The housing holds a gas analyser's ion detector and carries the mass filter in front of it.

Heights start at the floor of the flange's 39 mm well.

- Flange: four M2 threads, 17.2 mm off axis, at 0, 90, 180 and 270°.
- Eight 4 mm couplers, 11.5 mm off axis, at 30 and 60° in each quadrant, heights 2 to 8 mm. Their set screws need a key from outside at 6.3 mm. One is at -1 kV: 1 mm clearance.
- Ion cup on the axis, 11 mm across.
- Detector stack: 15.6 mm spring washer seated at 7.9 mm, inside an 18.4 mm insulating sleeve ending at 17.9 mm.
- Closing plate on the sleeve: two M2 × 16 screws from behind, 11.2 mm off axis at 0 and 180°, heads seated at 3.9 mm.
- Filter tube: 30 mm outside, 26.9 mm bore, starting at 10 mm; M2 screws at 90 and 270°, height 14 mm. Supported weight 0.2 kg.
- 200 °C bake in vacuum.
- 1,000 a year.

Detector, filter tube and flange must share one axis, so their seats are turned on one 304L body; slots and holes are then milled and drilled.

- **Foot:** 38.8 mm across and 1.5 mm thick, it drops into the 39 mm well and takes the four flange screws.
- **Front:** a 26.8 mm spigot centres the filter tube, which stops on a 30 mm shoulder. The wall there is 4 mm thick, enough for M2 threads.
- **Inside:** a 13 mm bore passes the cup's brim with 1 mm all round. It widens to 18.7 mm at the washer's seat, which leaves the insulating sleeve 0.15 mm per side.
- **Slots:** four, each 6.4 mm wide, take two couplers apiece with 1.2 mm clearance for the 1 kV. Above the foot they open outward, so a key reaches the set screws. In the foot they are closed, which keeps its rim whole.
- **Rear:** 4 mm counterbores sink the long screws' heads, so the foot sits flat.

CAD program (FreeCAD, mm):

```python
"""Detector housing; z = 0 is the flange's face, 4.5 mm above the well's floor, where the brief's heights start."""

import FreeCAD as App
import Part
from FreeCAD import Vector
from math import cos, radians, sin

SENSOR_L = 117
WELL_Z = -4.5
FOOT_D = 38.8
FOOT_T = 1.5
FOOT_SCREW_R = 17.2
PIN_R = 11.5
PINS = {"RFA": 30, "RFB": 60, "TP": 120, "FOCUS": 150, "HV": 210, "FIL-": 240, "FIL+": 300, "ANODE": 330}
SUPPORT_D = 30
SUPPORT_Z = 5.5
SUPPORT_SCREW_Z = 9.5
DETECTOR_R = 11.2
STACK_HOLE = 2.2
STACK_HEAD_HOLE = 4
STACK_SCREW_L = 16
SPACER_H = 1.5
ELECTRODE_T = 0.8
APERTURE_T = 2
HOLDER_SEAT_D = 18.7
CAGE_H = 12
ROD_L = 80
ROD_GAP = 1.5
RING_D = 26.8
DETECTOR_BORE, FLUTE_W = 13, 6.4
MCP_T = 0.6
MCP_DROP = 7
CONTACT_RING_T = 1.5
WAVE_H = 0.9
QUARTERS = (0, 90, 180, 270)
DIAGONALS = (45, 135, 225, 315)
SUPPORT_SCREWS = (90, 270)
DETECTOR_SCREWS = (0, 180)
CAGE_Z = SENSOR_L - CAGE_H
ANODE_Z = CAGE_Z - ELECTRODE_T
FOCUS_Z = ANODE_Z - SPACER_H - ELECTRODE_T
SOURCE_Z = FOCUS_Z - SPACER_H - APERTURE_T
ROD_Z = SOURCE_Z - ROD_GAP - ROD_L / 2
EXIT_Z = ROD_Z - ROD_L / 2 - ROD_GAP - APERTURE_T
CONTACT_Z = EXIT_Z - MCP_DROP
STACK_HEAD_Z = EXIT_Z + APERTURE_T - STACK_SCREW_L
WAVE_Z = CONTACT_Z - MCP_T - CONTACT_RING_T - WAVE_H
FOOT_TOP = WELL_Z + FOOT_T
AXIS = Vector(0, 0, 1)


def around(r, angles, z=0):
    """Places on a circle."""
    return [Vector(r * cos(radians(a)), r * sin(radians(a)), z) for a in angles]


def shaft(d, z0, z1):
    """A cylinder on the axis, its seam on a diagonal, where the lead slots are."""
    return Part.makeCylinder(d / 2, z1 - z0, Vector(0, 0, z0)).rotated(Vector(), AXIS, DIAGONALS[0])


def lead_slots(width, z0, z1, run_out=0):
    """Four slots, each round a pair of leads."""
    half = radians(PINS["RFB"] - PINS["RFA"]) / 2
    x, y, r = PIN_R * cos(half), PIN_R * sin(half), width / 2
    inner_low, inner_high = Vector(x - r, -y, z0), Vector(x - r, y, z0)
    edges = [Part.makeLine(inner_low, inner_high)]
    if run_out:
        d = r * sin(radians(45))
        high, low = Vector(x, y + r, z0), Vector(x, -y - r, z0)
        out_high, out_low = Vector(x + run_out, y + r, z0), Vector(x + run_out, -y - r, z0)
        edges += [
            Part.Arc(inner_high, Vector(x - d, y + d, z0), high).toShape(),
            Part.makeLine(high, out_high),
            Part.makeLine(out_high, out_low),
            Part.makeLine(out_low, low),
            Part.Arc(low, Vector(x - d, -y - d, z0), inner_low).toShape(),
        ]
    else:
        outer_high, outer_low = Vector(x + r, y, z0), Vector(x + r, -y, z0)
        edges += [
            Part.Arc(inner_high, Vector(x, y + r, z0), outer_high).toShape(),
            Part.makeLine(outer_high, outer_low),
            Part.Arc(outer_low, Vector(x, -y - r, z0), inner_low).toShape(),
        ]
    slot = Part.Face(Part.Wire(edges)).extrude(Vector(0, 0, z1 - z0))
    return [slot.rotated(Vector(), AXIS, a) for a in DIAGONALS]


body = shaft(SUPPORT_D, FOOT_TOP, SUPPORT_Z).fuse(shaft(RING_D, FOOT_TOP, EXIT_Z)).removeSplitter()
body = body.cut(lead_slots(FLUTE_W, FOOT_TOP, EXIT_Z, FLUTE_W))  # open outward, for the key of the couplers' screws
foot = shaft(FOOT_D, WELL_Z, FOOT_TOP).cut(lead_slots(FLUTE_W, WELL_Z, FOOT_TOP))
housing = foot.fuse(body).removeSplitter()

housing = housing.cut(shaft(DETECTOR_BORE, WELL_Z, EXIT_Z))
housing = housing.cut(shaft(HOLDER_SEAT_D, WAVE_Z, EXIT_Z))
for place in around(FOOT_SCREW_R, QUARTERS, WELL_Z) + around(DETECTOR_R, DETECTOR_SCREWS, WELL_Z):
    housing = housing.cut(Part.makeCylinder(STACK_HOLE / 2, EXIT_Z - WELL_Z, place))
for place in around(DETECTOR_R, DETECTOR_SCREWS, WELL_Z):
    housing = housing.cut(Part.makeCylinder(STACK_HEAD_HOLE / 2, STACK_HEAD_Z - WELL_Z, place))
for outward in around(1, SUPPORT_SCREWS):
    housing = housing.cut(Part.makeCylinder(1, RING_D, Vector(0, 0, SUPPORT_SCREW_Z), outward))

result = housing.removeSplitter()
Part.show(result)
```
